One closed side wall is wanted for a control cabinet that stands on a steel deck, 300 a year, for an indoor packing hall.

From the lower front corner the wall runs 1,023 mm back and 1,070 mm up. The upper rear corner is cut by a slope from (863, 1,070) to (1,023, 750), where an operator panel sits.

Three neighbours meet it. The front wall, 2 mm steel, butts against its inner face at the front edge. The roof strip, also 2 mm steel, follows the top, slope and rear edges against the same face. At the bottom the front wall ends 5 mm above the deck, and the roof strip 2.5 mm. Both joints are permanent and must be smooth outside. The deck has three holes for M6 screws from underneath, 63, 493 and 953 mm from the front and 20 mm in from the wall's outer face.

Nothing hangs on this wall. It only has to stay flat and hold the cabinet down.

The neighbours stiffen this wall on every edge but the bottom, so it needs only one fold of its own. It is a single sheet of 2 mm DC01, laser cut to the outline with its sloped corner. The steel matches the roof and front wall, which suits a welded corner seam that is ground smooth.

Along the bottom a 32 mm flange turns inward with a 2 mm inside radius. It stiffens the free edge and gives the deck screws something to pull on. Three Ø8 holes, 20 mm from the outer face, locate M6 weld nuts, so nobody has to hold a nut inside the cabinet.

The front, top, slope and rear edges stay flat. Flanges there would lie in the way of the sheets that butt against the inner face.

At the lower rear corner the roof strip needs a clipped corner to seat. It ends 2.5 mm above the deck, but the inside radius of the bend reaches up to 4 mm, and holds a square corner about 0.7 mm off the wall. The strip's designer is asked to clip that corner by 2 x 2 mm before the sheets are cut. The strip then meets the wall from 4.5 mm up, and clears the bend by 0.35 mm. The wall's own bend runs on to the rear edge, because a notch there would show outside.

The part in OpenSCAD (millimetres):

```openscad
// Plain side, lying on its outer face: x runs to the rear from the front edge at -263, y up from the deck, z into the cabinet.

$fn = 96;

REAR_X = 760;
SHEET = 2;
BEND_R = 2;
CABINET_X = -263;
CABINET_W = 456;
CABINET_H = 1070;
ROOF_X = 600;
SLOPE_Z = 750;
HEM = 32;
CABINET_SCREWS_X = [-200, 230, 690];
CABINET_SCREW_Y = 208;
WELD_NUT_D = 8;

out = BEND_R + SHEET;
eps = 0.01;

function arc(centre, r, from, to) =
    let (n = $fn / 4)
    [for (i = [0:n]) let (a = from + (to - from) * i / n) centre + r * [cos(a), sin(a)]];

// The flat of the panel, from the root of the hem up.
module flat() {
    linear_extrude(SHEET)
        polygon([
            [CABINET_X, out],
            [REAR_X, out],
            [REAR_X, SLOPE_Z],
            [ROOF_X, CABINET_H],
            [CABINET_X, CABINET_H]
        ]);
}

// The hem along the deck, folded up with its bend.
module hem() {
    translate([CABINET_X, 0, 0])
        rotate([90, 0, 90])
            linear_extrude(REAR_X - CABINET_X)
                polygon(concat(
                    arc([out, out], out, 180, 270),
                    [[out + eps, 0], [out + eps, SHEET]],
                    arc([out, out], BEND_R, 270, 180),
                    [[SHEET, HEM], [0, HEM]]
                ));
}

module hem_holes() {
    for (x = CABINET_SCREWS_X)
        translate([x, -eps, CABINET_W / 2 - CABINET_SCREW_Y])
            rotate([-90, 0, 0])
                cylinder(d = WELD_NUT_D, h = SHEET + 2 * eps);
}

module plain_side_pan() {
    difference() {
        union() {
            flat();
            hem();
        }
        hem_holes();
    }
}

plain_side_pan();
```
